- Encloses the second stage of an oil-sealed vane pump; 3,000 a year.
- Datum: shaft axis, x right, y up, seen from the free end; z from the middle plate. Rotation is clockwise.
- Rotor: 83.9 mm diameter, 29.94 long, 0.06 end play. Two vanes, 7.9 thick and 25 high. Sweep 75 to 90 cm³ a turn; oil-sealed gap of 0.05 at the top.
- Flat plates close both ends. Their O-rings run 3.5 mm outside a 100 mm circle centred at (0, -8), and as far outside 12 mm circles at (30, 53) and (-24, 53) and a 9 mm circle at (-44, 44).
- M8 tie rods: (±52, 67), (±43, -52). Dowels, 6 mm: (-60, 22), (0, -68). Oil gallery, 6 mm: (60, 0).
- Gas arrives through the middle plate at (30, 53), in a 12 mm wide duct.
- It leaves under an oil-covered steel reed, 15.4 wide and round-ended, with an M5 screw 28 from the port's centre.
- A baffle rests at y = 68, with an M5 screw at x = 30, z = 21.
- Load: 1 bar, at 80 °C.

The bore has to nearly touch the rotor at the top and still sweep about 80 cm³. A 96 mm bore centred 6 mm below the shaft puts its top at 42 mm, 0.05 mm off the rotor. The largest cell is about 1,380 mm², and 2 × 1,380 × 30 gives 83 cm³ a turn. The vanes move 12 mm of their 25.

Grey iron wears well under oiled vanes. I sand-cast it with the bore cored, 1.1° of draft from a parting at half length, and 2 mm of stock on the end faces. The outer radius of 58 mm backs the plates' O-rings.

Clockwise rotation puts the inlet just right of the top: a notch 12 mm wide and 12 deep joins duct and bore. The 8 mm outlet port lies to the left, at x = -18. It opens into a well 12 mm deep, which holds oil over the reed. The well is 16 mm wide to keep the reed straight, and widens to 22 mm round the tip so that gas and oil can pass.

The part in CadQuery (millimetres):

```python
"""Second stator."""

import math
import cadquery as cq

PITCH = {5: 0.8, 6: 1, 8: 1.25}
CLEAR = {5: 5.5, 6: 6.6, 8: 9}
SAND_STOCK = 2
THREAD = {"deck": 10.5, "reed": 9}  # tapped depths
DUCT_D = 6
ROTOR_D = 84
LENGTH, BORE = {1: 95, 2: 30}, {1: 100, 2: 96}  # the stages sweep 360 and 83 cm3 a turn, clockwise as seen from the free end
OFFSET = {n: (BORE[n] - ROTOR_D) / 2 for n in BORE}
BLOCK_R = 58
BLOCK_SIDE = 60
EAR_R = 9
DECK = 68
DECK_W = 80
TIE_RODS = [(-52, 67), (52, 67), (-43, -52), (43, -52)]
DOWELS = [(-60, 22), (0, -68)]
DOWEL_D = 6
GALLERY = (60, 0)
GALLERY_MOUTH = 71
WELL_X = -18
TRANSFER, TRANSFER_W, TRANSFER_DEPTH = [(-24, 53), (30, 53)], 12, {1: 20, 2: 12}
WELL_W, WELL_BAY, WELL_FLOOR, PORT_D, PORT_END, WELLS = 16, 22, 56, 8, 30, {1: (29, 57), 2: (15,)}  # the well keeps the reed straight; gas and oil pass its tip in the bay
REED_SCREW = 28
DECK_X, DECK_Z = 30, {1: 43, 2: 21}


def on_top(y):
    """A workplane at height y that looks down into the block."""
    return cq.Workplane("XZ", origin=(0, y, 0))


def front_holes(points, d, depth):
    return cq.Workplane("XY").pushPoints(points).circle(d / 2).extrude(depth)


def top_holes(points, y, d, depth):
    return on_top(y).pushPoints(points).circle(d / 2).extrude(depth)


def tapped(points, y, d, depth):
    core = round(d - PITCH[d] + 0.01, 1)
    return top_holes(points, y, d, depth).union(top_holes(points, y, core, depth + 2.5 * PITCH[d]))


def is_corner(edges, vertex):
    a, b = [
        edge.tangentAt(end)
        for edge in edges
        for end in (0, 1)
        if (edge.positionAt(end) - vertex.Center()).Length < 1e-4
    ]
    return a.cross(b).Length > 0.05


def block(stage):
    """The block of a stator; its casting parts at half its length."""
    length, top = LENGTH[stage], DECK + SAND_STOCK + 0.5
    section = (
        cq.Sketch()
        .push([(0, -OFFSET[1])])
        .circle(BLOCK_R)
        .reset()
        .push([(0, (top - OFFSET[1]) / 2)])
        .rect(2 * BLOCK_R, top + OFFSET[1])
        .reset()
        .push([(BLOCK_SIDE / 2, top / 2)])
        .rect(BLOCK_SIDE, top)
        .reset()
        .push([*TIE_RODS, *DOWELS, (GALLERY_MOUTH - EAR_R, 0)])
        .circle(EAR_R)
        .reset()
        .clean()
    )
    edges = list(section.edges().vals())
    section = section.reset().vertices().filter(lambda v: is_corner(edges, v)).fillet(3).reset()

    half = cq.Workplane("XY", origin=(0, 0, length / 2)).placeSketch(section).extrude(length / 2, taper=1.1)
    deck = cq.Workplane("XY").box(DECK_W, 80 - DECK, length, centered=(True, False, False)).translate((0, DECK, 0))
    return (
        half.mirror("XY", (0, 0, length / 2), union=True)
        .cut(deck)
        .cut(front_holes(TIE_RODS, CLEAR[8], length))
    )


def port(stage, duct, width, depth):
    """A notch from the bore to a duct."""
    dx, dy = duct[0], duct[1] + OFFSET[stage]
    reach = math.hypot(dx, dy)
    start = BORE[stage] / 2 - 4
    middle = (start + reach) / 2 / reach
    return (
        cq.Workplane("XY")
        .center(dx * middle, dy * middle - OFFSET[stage])
        .slot2D(reach - start + width, width, math.degrees(math.atan2(dy, dx)))
        .extrude(depth)
    )


def stator(stage):
    length = LENGTH[stage]
    piece = (
        block(stage)
        .cut(front_holes([(0, -OFFSET[stage])], BORE[stage], length))
        .cut(front_holes([GALLERY], DUCT_D, length))
    )
    for z in WELLS[stage]:
        well = (
            on_top(DECK)
            .center(WELL_X + REED_SCREW / 2, z)
            .slot2D(REED_SCREW + WELL_W, WELL_W)
            .extrude(DECK - WELL_FLOOR)
        )
        piece = (
            piece.cut(well)
            .cut(top_holes([(WELL_X, z)], DECK, WELL_BAY, DECK - WELL_FLOOR))
            .cut(top_holes([(WELL_X, z)], WELL_FLOOR, PORT_D, WELL_FLOOR - PORT_END))
            .cut(tapped([(WELL_X + REED_SCREW, z)], WELL_FLOOR, 5, THREAD["reed"]))
        )
    return piece.cut(tapped([(DECK_X, DECK_Z[stage])], DECK, 5, THREAD["deck"]))


result = (
    stator(2)
    .cut(front_holes(DOWELS, DOWEL_D, LENGTH[2]))
    .cut(port(2, TRANSFER[1], TRANSFER_W, TRANSFER_DEPTH[2]))
)
```
